Design the carrier between a drone's motor and the plastic housing below it. It also holds the speed controller, and all three must lift off together.

Datum: the housing's rim, centred on the rotor's axis. The rim is 59.2 mm across. Four metal sleeves end flush with it, on a 24.5 mm radius at 60, 120, 240 and 300°. M3 screws come up through them and reach 6 mm above the rim. The board's top face also lies at rim level. Its M2.5 screws stand on a 24 mm radius at 34, 146, 214 and 326°, and reach 4.4 mm up.

The motor is 57 mm across, with four M3 threads on a 25 mm circle, at 45° to the axes. It draws cooling air from below. Its leads end in a plug of 20 x 8.5 mm in section, with the four corners chamfered 1.5 mm, that must pass at 0°. Loads are 28 N up and 0.6 N m. We build 600 a year, and the part is often removed.

Motor heat, repeated screwing and a true rotor axis all favour metal. The seat is a 6061 cup, turned so that its pilot and ledge are true to each other, then milled from below.

It is 61.5 mm across and 18 mm high. A 2 mm skirt with a 59.5 mm bore centres it on the rim. Four lugs stand directly on the sleeves, tapped M3 to 9 mm. Torque puts only 0.6/(4 x 0.0245) = 6 N on each. Four smaller lugs, tapped M2.5, hold the board, which carries no motor load.

Between board and the 2.5 mm top web is a 13.5 mm chamber for air and leads. Three 11 mm vents feed the motor. In place of a fourth vent, a 21 x 10 mm slot with 3 mm corners passes the plug, so a motor is changed without soldering. A 10 mm notch in the skirt takes a blade to lift the seat.

The part in CadQuery (millimetres):

```python
"""Motor seat. Carries the motor on four lugs that stand on the housing's metal sleeves. The speed controller hangs from four smaller ones, in the air that the motor draws through the vents. z = 0 is the skirt's lower edge, 2 mm below the housing's rim."""

from math import cos, hypot, radians, sin
import cadquery as cq

M3_CLEAR = 3.4
M25_CORE = 2.05
M3_CORE = 2.5
POD_SCREW_R, POD_SCREW_ANGLES = 24.5, (60, 120, 240, 300)
ESC_SCREW_R, ESC_SCREW_ANGLES, ESC_LUG_W, ESC_THREAD, ESC_DRILLED = 24, (34, 146, 214, 326), 5, 6, 8.5
SEAT_D, SEAT_H, SEAT_WEB, SEAT_SKIRT, SEAT_EDGE = 61.5, 18, 2.5, 2, 0.8
SEAT_PILOT, SEAT_ROOM, SEAT_LUG_W, SEAT_CORNER = 59.5, 57.8, 7, 2.2
SEAT_NOTCH = 10  # for a blade, to lift the seat
SEAT_THREAD, SEAT_SHAFT_HOLE = 9, 12
SEAT_VENT_R, SEAT_VENT_D = 20, 11
PHASE_SLOT, PHASE_SLOT_R = (21, 10), 3  # passes the motor's MR60 plug
MOTOR_PCD = 25


def polar(r, angle):
    return r * cos(radians(angle)), r * sin(radians(angle))


def cross(pcd, start=0):
    return [polar(pcd / 2, start + 90 * k) for k in range(4)]


ESC_SCREWS = [polar(ESC_SCREW_R, a) for a in ESC_SCREW_ANGLES]
POD_SCREWS = [polar(POD_SCREW_R, a) for a in POD_SCREW_ANGLES]


def lobe(width, r, angle):
    return (
        cq.Workplane("XY")
        .center(r + 5, 0)
        .slot2D(10 + width, width)
        .extrude(SEAT_H - SEAT_WEB)
        .rotate((0, 0, 0), (0, 0, 1), angle)
    )


def seat_pocket():
    pocket = cq.Workplane("XY").circle(SEAT_ROOM / 2).extrude(SEAT_H - SEAT_WEB)
    for angle in POD_SCREW_ANGLES:
        pocket = pocket.cut(lobe(SEAT_LUG_W, POD_SCREW_R, angle))
    for angle in ESC_SCREW_ANGLES:
        pocket = pocket.cut(lobe(ESC_LUG_W, ESC_SCREW_R, angle))
    return (
        pocket.edges("|Z")
        .filter(lambda e: abs(hypot(e.Center().x, e.Center().y) - SEAT_ROOM / 2) < 0.01 and abs(e.Center().y) > 1)
        .fillet(SEAT_CORNER)
    )


def phase_slot():
    length, width = PHASE_SLOT
    return (
        cq.Workplane("XY")
        .center(SEAT_VENT_R, 0)
        .rect(width, length)
        .extrude(SEAT_H)
        .edges("|Z")
        .fillet(PHASE_SLOT_R)
    )


seat = (
    cq.Workplane("XY")
    .circle(SEAT_D / 2)
    .extrude(SEAT_H)
    .faces(">Z")
    .edges()
    .chamfer(SEAT_EDGE)
    .cut(cq.Workplane("XY").circle(SEAT_PILOT / 2).extrude(SEAT_SKIRT))
    .cut(cq.Workplane("XY").box(SEAT_D, SEAT_NOTCH, SEAT_SKIRT, centered=(False, True, False)))
    .cut(seat_pocket())
    .cut(phase_slot())
)

seat = (
    seat.faces(">Z")
    .workplane(origin=(0, 0, 0))
    .hole(SEAT_SHAFT_HOLE)
    .faces(">Z")
    .workplane(origin=(0, 0, 0))
    .pushPoints(cross(MOTOR_PCD, 45))
    .hole(M3_CLEAR)
    .faces(">Z")
    .workplane(origin=(0, 0, 0))
    .pushPoints(cross(2 * SEAT_VENT_R)[1:])
    .hole(SEAT_VENT_D)
)

# The screws enter the lugs from below
seat = (
    seat.faces("<Z")
    .workplane(offset=-SEAT_SKIRT, origin=(0, 0, 0))
    .pushPoints(POD_SCREWS)
    .cboreHole(M3_CORE, 3, SEAT_THREAD)  # M3
    .faces("<Z")
    .workplane(offset=-SEAT_SKIRT, origin=(0, 0, 0))
    .pushPoints(ESC_SCREWS)
    .cboreHole(M25_CORE, 2.5, ESC_THREAD, ESC_DRILLED)  # M2.5
)

result = seat
```
